When a drained radiator hangs in its slings, one man steers it by pushing here with up to 300 N, often in oily gloves. The part sits on the side of an upright steel post, 32 mm across and 62 mm tall. A bracket plate runs parallel to the push, its face 14 mm from the post's axis, and must stay clear. The part remains outdoors on the radiator for its whole life, and 1,000 are needed a year.

The hand needs a broad face that doesn't slip, and the post needs a back that can be welded along most of its length. A solid block of S235 gives both and survives knocks during lifting. Bare, it would rust outdoors, so it is painted together with the post once the two are welded.

It measures 64 x 36 mm and is 28 mm thick, with 7 mm radii on the four corners of its outline. Set 6 mm off the post's axis, away from the bracket plate, it clears that plate by 2 mm.

Eight grooves across the front, 3 mm wide and 3 mm deep at 6.5 mm pitch, leave ribs of 3.5 mm for the glove to bite on. They are 24 mm long and stop 6 mm short of each side, so the rim stays whole. Their round ends are what a 3 mm cutter leaves, and each groove is one pass. A small dimple is drilled in the upper end; the paint must cover it too, as rain can stand there.

The 7 mm radii round only the corners of the outline. Left sharp, the edges round the front and along the grooves can cut glove and hand under a push of 300 N, so all of them have a 0.5 mm chamfer. Each rib keeps a flat top 2.5 mm wide, and a 90° cutter run down the middle of a groove breaks both its edges in one pass.

CAD program (FreeCAD, mm):

```python
"""Ribbed block, lying on its back: the post's side is z = 0, the grooves face +Z, and -X is up once it is welded on."""

import FreeCAD as App
import Part
from FreeCAD import Vector

GRIP_W = 36
GRIP_H = 64
GRIP_T = 28
GRIP_R = 7
GRIP_SLOTS, GRIP_PITCH, GRIP_SLOT = 8, 6.5, (24, 3, 3)
GRIP_EDGE = 0.5  # chamfer on all the front's edges, where the hand pushes
DIMPLE_D, DIMPLE_H = 4, 2  # in the block's upper end

length, width, depth = GRIP_SLOT

grip = Part.makeBox(GRIP_H, GRIP_W, GRIP_T, Vector(-GRIP_H / 2, -GRIP_W / 2, 0))
corners = [e for e in grip.Edges if e.BoundBox.ZLength > GRIP_T / 2]
grip = grip.makeFillet(GRIP_R, corners)

# One slot along Y, centred on the origin
r = width / 2
y = length / 2 - r
slot = Part.Face(Part.Wire([
    Part.LineSegment(Vector(r, -y, 0), Vector(r, y, 0)).toShape(),
    Part.Arc(Vector(r, y, 0), Vector(0, y + r, 0), Vector(-r, y, 0)).toShape(),
    Part.LineSegment(Vector(-r, y, 0), Vector(-r, -y, 0)).toShape(),
    Part.Arc(Vector(-r, -y, 0), Vector(0, -y - r, 0), Vector(r, -y, 0)).toShape(),
])).extrude(Vector(0, 0, depth))

for i in range(GRIP_SLOTS):
    x = (i - (GRIP_SLOTS - 1) / 2) * GRIP_PITCH
    grip = grip.cut(slot.translated(Vector(x, 0, GRIP_T - depth)))

# Break the edges round the front and along the grooves
front = [e for e in grip.Edges if e.BoundBox.ZMin > GRIP_T - depth / 2]
grip = grip.makeChamfer(GRIP_EDGE, front)

# Dimple in the -X end
grip = grip.cut(Part.makeCylinder(
    DIMPLE_D / 2, DIMPLE_H, Vector(-GRIP_H / 2, 0, GRIP_T / 2), Vector(1, 0, 0)))

result = grip
Part.show(result)
```
